- A rod that carries a spray nozzle below a drone's arm and guides its hose.
- Datum: the rod's upper end on its axis, z up; the aircraft's centre lies toward -x.
- Upper holder: a bore 49 mm deep, 14.4 mm across at the top and 15.4 mm at its mouth, with a 3 mm cross pin along x at z = -26. The rod is also glued in.
- Nozzle: an M12 x 1 stem, 12 mm long, enters from below. The hose plugs into its top.
- Hose: 6 mm outside. It comes down from the -x side, 35 degrees off vertical, and meets the axis at z = -83. It bends there at a 20 mm radius.
- The nozzle weighs 35 g; rotor vibration is 70 to 115 Hz.
- Pesticide outside; the liquid stays in the hose.
- Quantity: 12,000 a year.

Since the hose carries the liquid, the rod can be plain tube with openings. A 9/16 inch tube, 14.3 mm, fits the holder, where glue fills the gap that the taper leaves. With a 1.6 mm wall its bore is 11.1 mm, close to the tapping size for M12 x 1. The nozzle thread is therefore cut straight into the tube, 14 mm deep, with no end fitting.

The length must cover 83 mm to the crossing, about 6 mm for the rest of the bend and 12 mm of stem. At 124 mm the stem's top lies 29 mm below the crossing, so the hose enters it straight.

A slot in the -x wall lets the hose in. At 35 degrees the hose covers about 13 mm of height through the wall, so the slot is 16 mm tall, centred 9 mm above the crossing, and 6.35 mm wide. The pin hole is 3.1 mm. Sawn 6063-T6 tube needs only milling, drilling, tapping and anodising; left bare, it would pit under copper sprays.

Spray and washing water enter the slot, and the nozzle's stem plugs the tube below it. Without a drain about 2 ml would stand on the stem, up to the slot's lower edge 30 mm above. A 3 mm hole through the -x wall at z = -109, just above the stem, lets out all but about 0.1 ml. The slot leaves less than 0.2 mm on each side of a hose that vibrates and carries pesticide, and sharp edges could cut into it. They are therefore rounded to 0.5 mm, inside and out, before anodising.

The model, in CadQuery:

```python
"""Drop rod. It carries no liquid itself: a hose goes in through its slot and down inside it to the nozzle.

The solid's upper end is at z = 0. ROD_TOP, ROD_INLET, ROD_PIN_Z and ROD_SLOT_Z count from a level 14 mm above it.
"""

import cadquery as cq

INCH = 25.4
ROD_D, ROD_WALL, ROD_TOP, ROD_LENGTH, ROD_INLET = 9 / 16 * INCH, 1.6, -14, 124, -97
ROD_THREAD = 12
ROD_PITCH = 1
ROD_THREAD_LENGTH = 12
ROD_PIN = 3
ROD_PIN_Z = -40
ROD_SLOT, ROD_SLOT_Z = (16, INCH / 4), ROD_INLET + 9
ROD_SLOT_ROUND = 0.5  # the slot's edges, so that they can't cut into the hose
ROD_DRAIN = 3  # lets out the water that would stand on the nozzle's stem


def across(z):
    """A workplane that looks along x, with its origin on the rod's axis at z."""
    return cq.Workplane("YZ", origin=(0, 0, z))


rod = cq.Workplane("XY").circle(ROD_D / 2).circle(ROD_D / 2 - ROD_WALL).extrude(-ROD_LENGTH)

slot_z = ROD_SLOT_Z - ROD_TOP
rod = rod.cut(across(slot_z).slot2D(*ROD_SLOT, 90).extrude(-ROD_D))
around_slot = cq.selectors.BoxSelector(
    (-ROD_D, -ROD_SLOT[1], slot_z - ROD_SLOT[0]),
    (0, ROD_SLOT[1], slot_z + ROD_SLOT[0]),
)
rod = rod.edges(around_slot).edges("not |X").fillet(ROD_SLOT_ROUND)

pin = across(ROD_PIN_Z - ROD_TOP).circle((ROD_PIN + 0.1) / 2).extrude(ROD_D, both=True)
thread = (
    cq.Workplane("XY", origin=(0, 0, -ROD_LENGTH))
    .circle(ROD_THREAD / 2)
    .extrude(ROD_THREAD_LENGTH + 2 * ROD_PITCH)
)
drain = (
    across(ROD_THREAD_LENGTH + ROD_DRAIN - ROD_LENGTH)  # its centre is one diameter above the stem
    .circle(ROD_DRAIN / 2)
    .extrude(-ROD_D)
)

result = rod.cut(pin).cut(thread).cut(drain)
```
